The teeth of a servo motor's stator are a stack of these sheets, 44.8 long. The stack carries the coils and leads the flux between rotor and outer ring. All radii are from the shaft's axis.
- Rotor: 33 across, ten poles, up to 6000 rpm. The running gap should be about 0.4.
- Coils: twelve at 30 degrees, wound beforehand. Each has a straight opening 4.6 wide and is pushed on from outside until it rests at radius 17.8.
- Outer ring: pushed on last, along the shaft. Its twelve notches are 4.42 wide with their floors at radius 25.3, and it must grip the teeth without play.
- The teeth pass on 3.8 N m at peak.
- The winding reaches about 106 C.
- 2,560,000 sheets a year.

Ten poles at 6000 rpm make the flux alternate at 500 Hz, so the sheet must be thin and low in loss: M270-35A, 0.35 thick. At 2.56 million a year it is stamped. The steel comes with bonding varnish, and the die stacks the sheets and bonds them.

The coils arrive from outside, so the teeth are straight, 4.4 wide, with 0.1 of play on each side of the coil's opening. All twelve are joined at the bore, which keeps them one piece and makes the bore round: 33.8, for a gap of 0.4. The bridges between them would short the flux past the rotor, so they are only 0.35 thick and saturate. At its root each tooth widens to 5.2, just under the coil's seat.

The tips reach radius 25.325, which is 0.05 more on the diameter than the notch floors. The outer ring therefore has to be warmed, and grips all twelve tips when it cools.

CAD program (build123d, mm):

```python
"""Star lamination."""

from math import cos, radians, sin
from build123d import *

TEETH = 12
SHEET_T = 0.35
STATOR_BORE, BRIDGE_T, BRIDGE_W, TOOTH_W, SHOE_W = 33.8, 0.35, 2.4, 4.4, 5.2
TOOTH_ROOT = 17.75
TOOTH_TIP = 25.3
TOOTH_FIT = 0.05
PUNCH_R = 0.25
SLOT_ANGLE = 180 / TEETH


def turned(x, y, angle):
    a = radians(angle)
    return x * cos(a) - y * sin(a), x * sin(a) + y * cos(a)


TOOTH_ANGLES = [360 / TEETH * k for k in range(TEETH)]


def slot_floor():
    """From one tooth's shoe down over the bridge, which saturates, and up to the next shoe."""
    bridge = [turned(side * BRIDGE_W / 2, STATOR_BORE / 2 + BRIDGE_T, SLOT_ANGLE) for side in (1, -1)]
    return [(-SHOE_W / 2, TOOTH_ROOT), *bridge, turned(SHOE_W / 2, TOOTH_ROOT, 2 * SLOT_ANGLE)]


def star_corners():
    """Twelve teeth, joined at the bore."""
    w, tip = TOOTH_W / 2, TOOTH_TIP + TOOTH_FIT / 2
    tooth = [(w, TOOTH_ROOT), (w, tip), (-w, tip), (-w, TOOTH_ROOT), *slot_floor()]
    return [turned(*point, angle) for angle in TOOTH_ANGLES for point in tooth]


def punched(corners):
    with BuildSketch() as outline:
        Polygon(*corners, align=None)
        fillet(outline.vertices(), PUNCH_R - 0.01)
    return outline.sketch


with BuildPart() as star:
    extrude(punched(star_corners()), amount=SHEET_T)
    Hole(STATOR_BORE / 2)

result = star.part
```
